This cover closes the top and upper front of a bench instrument's drive housing. Datum: x from the housing's middle, y back from its front face, z up from the arm's axis.

- Rests on two end plates, x = 265 to 273 on each side. Their edges lie at y = 2 and z = 129, with a 20 mm radius between.
- M3 threads in those edges at x = ±269: in front at z = 21, behind at z = 120.
- End caps stand at x = ±273. Their outline, which the cover must meet flush, is y = 0, z = 131, radius 22.
- The rear wall's outer face is y = 124 and its top z = 126.5; cover that joint.
- The lower cover ends at z = 12.7 right of x = 244. Left of that it is cut away down to z = -15: the arm travels along this open slot, with its top at z = 10.
- An 8 mm indicator lamp sits in front at x = 250, z = 65.
- Moving parts pass 2 mm in front of y = 0. Two screw heads at z = 63 come within 1.35 mm of it at the rear end of their travel.
- Must lift off upwards. Laboratory splashes; 250 a year.

The end plates' edges lie 2 mm inside the caps' outline, so a 2 mm sheet comes out flush. I use aluminium 5052-H32, laser cut with all its holes, then bent and powder coated white. At 250 a year that needs no tool of its own.

The front edge is bent to 22 mm outside, 20 mm inside, and so lies on the plates' corners. At the rear a 16 mm lip folds down over the wall's top edge. It hides the joint and takes the two rear screws. Nothing turns in underneath, so the cover lifts straight off.

It is 545.6 mm long, 0.2 mm short of each cap. The front ends at z = 13.3, which leaves a 0.6 mm seam to the lower cover right of x = 244. Left of that this edge is the top of the open slot, and clears the arm by 3.3 mm. Holes of 3.4 mm take the M3 screws, and one of 8.2 mm the lamp. The lip and the large bend stiffen the top. The front's lower edge is plain, so it gives a little when pressed at mid-length.

CAD program (build123d, mm):

```python
"""Upper cover."""

from build123d import *

FRONT = (0, -1, 0)
REAR = (0, 1, 0)
SIDES = (-1, 1)
CLEAR = {3: 3.4, 4: 4.5, 5: 5.5, 6: 6.6}
HOUSING_W = 552
HOUSING_D = 126
HOUSING_TOP = 131
TOP_R = 22
COVER_T = 2
COVER_BEND = 2
COVER_LIP = 16
COVER_SEAM = 0.6
SLOT_TOP = 13
CAP_T = 3
PLATE_T = 8
COVER_X = HOUSING_W / 2 - CAP_T
EDGE_X = COVER_X - PLATE_T / 2
UPPER_SCREW_Z = 21
LIP_SCREW_Z = 120
LAMP_X, LAMP_Z, LAMP_D = 250, 65, 8


def facing(point, way):
    """A place at the point whose z looks along way."""
    return Location(Plane(point, x_dir=(0, 1, 0) if way[0] else (1, 0, 0), z_dir=way))


def rod(d, z0, z1, mode=Mode.ADD):
    with Locations((0, 0, (z0 + z1) / 2)):
        Cylinder(d / 2, abs(z1 - z0), mode=mode)


def holes(points, way, d, depth, lead=0):
    """Holes into the face that looks along way, with a 90 degree lead-in or countersink."""
    with Locations(*[facing(p, way) for p in points]):
        rod(d, -depth, 0, Mode.SUBTRACT)
        if lead:
            Cone(d / 2, d / 2 + lead, lead, align=(Align.CENTER, Align.CENTER, Align.MAX), mode=Mode.SUBTRACT)


def folded(path, radii, t, plane):
    """The section of a bent sheet: path is its outer face, run anticlockwise, with an outer radius at each corner."""
    corners = [Vector(p) for p in path]
    ways = [(b - a).normalized() for a, b in zip(corners, corners[1:])]
    inward = [Vector(-w.Y, w.X) * t for w in ways]
    inner = [corners[0] + inward[0], *(c + a + b for c, a, b in zip(corners[1:], inward, inward[1:])), corners[-1] + inward[-1]]
    with BuildSketch(plane) as section:
        Polygon(*corners, *inner[::-1], align=None)
        for outside, inside, r in zip(corners[1:], inner[1:], radii):
            fillet(section.vertices().sort_by_distance(inside)[0], r - t)
            fillet(section.vertices().sort_by_distance(outside)[0], r)
    return section.sketch


path = [(HOUSING_D, HOUSING_TOP - COVER_LIP), (HOUSING_D, HOUSING_TOP), (0, HOUSING_TOP), (0, SLOT_TOP + COVER_SEAM / 2)]
with BuildPart() as cover:
    extrude(folded(path, (COVER_BEND + COVER_T, TOP_R), COVER_T, Plane.YZ), COVER_X - 0.2, both=True)
    holes([(i * EDGE_X, 0, UPPER_SCREW_Z) for i in SIDES], FRONT, CLEAR[3], COVER_T)
    holes([(i * EDGE_X, HOUSING_D, LIP_SCREW_Z) for i in SIDES], REAR, CLEAR[3], COVER_T)
    holes([(LAMP_X, 0, LAMP_Z)], FRONT, LAMP_D + 0.2, COVER_T)

result = cover.part
```
